One shaft carries the torque of a toy's output gear to a crank on each side; 200,000 are needed a year. Distances run from the shaft's middle. The plastic gear has a bore of 1.94 mm and is pressed on between 2.5 and 6.6 mm to one side. Moulded bearing seats of 2.15 mm hold the shaft on both sides, within 9 mm of the middle. The cranks have square sockets, 1.44 mm across, that reach from 12.1 to 16.2 mm on each side and must stay at a fixed angle to each other, half a turn apart. The stalled motor puts 8.8 mN m on the shaft, and either crank may have to take it all.

Stress does not set the size: on a 1.5 mm square, 8.8 mN m gives 8.8 / (0.208 x 1.5³) = 13 MPa. The seats and the gear ask for 2 mm, and steel wire comes that way.

The cranks must not slip round, so the last 4.2 mm of each end is squared to 1.5 mm, which is 0.06 mm of press in the sockets. Both squares are in line, so a crank can sit only at steps of 90 degrees, and assembly has just to choose the right one. The corners keep a little of the wire's round surface. The overall length is 32.4 mm, to the bottom of both sockets, and 0.3 mm chamfers start the press.

Squares and points can be struck in a header from cut wire. Turning and milling would take longer and waste metal. The middle stays plain and round for the bearings, but not under the gear: a plain shaft would hold the gear by friction alone, which fades as the plastic creeps. So a straight knurl is rolled on between 3 and 6 mm from the middle, on the gear's side, to 2.05 mm over the crests, before the gear is pressed on. It has 30 grooves, 0.07 mm deep, and its crests stand 0.055 mm proud of the gear's bore. The stalled motor's 8.8 mN m is 8.8 N at the shaft's surface. Even if the crests bite only 0.02 mm deep, that presses on the plastic with 8.8 / (30 x 3 x 0.02) = 5 MPa.

The model, in build123d:

```python
"""Crankshaft."""

import functools
from build123d import *

SHAFT_D, SHAFT_L, SQUARE, SQUARE_L = 2, 32.4, 1.5, 4.2
KNURL_D, KNURL_Z, KNURL_L = 2.05, 4.5, 3  # over the crests; its middle, on the gear's side; its length
GROOVES, FLANK = 30, 0.1  # 90 degree grooves, whose metal goes into the crests


@functools.cache
def make_crankshaft():  # knurled under the gear, square under the cranks
    with BuildPart() as shaft:
        Cylinder(SHAFT_D / 2, SHAFT_L)
        chamfer(shaft.edges().filter_by(GeomType.CIRCLE), 0.3)
        with BuildSketch(Plane.XY.offset(SHAFT_L / 2), Plane.XY.offset(SQUARE_L - SHAFT_L / 2)):
            Circle(SHAFT_D)
            Rectangle(SQUARE, SQUARE, mode=Mode.SUBTRACT)
        extrude(amount=-SQUARE_L, mode=Mode.SUBTRACT)
        with Locations((0, 0, KNURL_Z)):
            Cylinder(KNURL_D / 2, KNURL_L)
        with BuildSketch(Plane.XY.offset(KNURL_Z + KNURL_L / 2)):
            with PolarLocations(KNURL_D / 2, GROOVES):
                Rectangle(FLANK, FLANK, rotation=45)
        extrude(amount=-KNURL_L, mode=Mode.SUBTRACT)
    return shaft.part


result = make_crankshaft()
```
